- Ballast inside the moulded plastic tail of a small robot. Its weight keeps the tail down when the robot reverses.
- Needed: at least 65 N mm about the wheel axle, with the tail sloping 20° down to the rear.
- Datum: wheel axle at mid-width. y along the tail, z up, mm.
- Surrounding bulb: y 111 to 160, widest ±15 at y 149, tallest z −5.6 to 12.4 at y 136, tapering to both ends. Each side has a pocket 0.7 deep, within y 117 to 148 and z −0.6 to 7.4. At least 1 mm of plastic must cover the block.
- Four 3 mm mould pins locate it, two a side, at y 138 and 144, z 3. Their tips stand at x ±8.
- Water can reach it through the pin holes. It is thrown onto concrete.
- Annual quantity: 1,000.

Moment is what counts, so the block fills the bulb and sits as far back as the cover allows. It runs from y 124 to 157 and is up to 26.2 mm wide. Its volume of about 7.4 cm³ in steel weighs 58 g, centred 141 mm from the axle. On the slope the lever is 134 mm: 0.058 × 9.81 × 134 = 76 N mm. Aluminium of the same size would give about a third of that.

The pin holes let water in, so the steel is 304 stainless. The shape tapers both ways with bevelled edges, which would take long to mill. Investment casting gives it directly, and the tolerance suits a part buried in plastic. The top and bottom rise to a slight ridge, so the wax pattern draws sideways from its die.

Four blind 3.1 mm holes, with floors 7.9 mm either side of the middle, take the mould pins and stop the block drifting as plastic flows round it. Holes of 3 mm, with floors at the pins' tips, would leave no play: a casting 0.1 mm out would jam on the pins, or its floors would hold the mould open. That error would also use up the play of 0.1 mm, so the holes are milled after casting.

CAD program (CadQuery, mm):

```python
"""Tail weight. Fills the bulb: in reverse, the weight behind the axle alone must lift the robot over each paddle of its wheels.
The rows are measured from the axle; the finished solid's origin lies at y 141, z 3 from there."""

import cadquery as cq

WEIGHT_ROWS = [(124, 5.4, -0.2, 8, 1.2), (136, 10.5, -4.3, 11.1, 2.2), (149, 13.1, -3.1, 8.7, 2.2), (157, 11.7, 2.3, 5.7, 0.8)]  # y, half width, bottom, top, bevel; under at least 1 of urethane
WEIGHT_AT, WEIGHT_PIN_D, WEIGHT_PIN_PITCH, WEIGHT_PIN_X = (141, 3), 3.1, 6, 7.9  # blind holes for the mould's 3 mm pins, and their floors, 0.1 deeper than the pins' tips; milled after casting


def at_y(y):
    """Workplane across y, with x and z as its own; its normal points to the front."""
    return cq.Workplane("XZ", origin=(0, y, 0))


def faceted(rows):
    """A loft through bevelled sections, ridged above and below for draft."""
    part = cq.Workplane("XZ")
    for y, half, bottom, top, bevel in rows:
        side = [(0, bottom), (half - bevel, bottom + 0.3), (half, bottom + 1.4 * bevel), (half, top - 1.4 * bevel), (half - bevel, top - 0.3), (0, top)]
        part = part.copyWorkplane(at_y(y)).polyline(side + [(-x, z) for x, z in reversed(side[1:-1])]).close()
    return part.loft(ruled=True)


body = faceted(WEIGHT_ROWS)
weight = body.translate((0, -WEIGHT_AT[0], -WEIGHT_AT[1]))  # to the origin of the tail and of its weight
for s in (-1, 1):
    pins = (
        cq.Workplane("YZ", origin=(s * WEIGHT_PIN_X, 0, 0))
        .pushPoints([(t * WEIGHT_PIN_PITCH / 2, 0) for t in (-1, 1)])
        .circle(WEIGHT_PIN_D / 2)
        .extrude(s * 10)
    )
    weight = weight.cut(pins)

result = weight
```
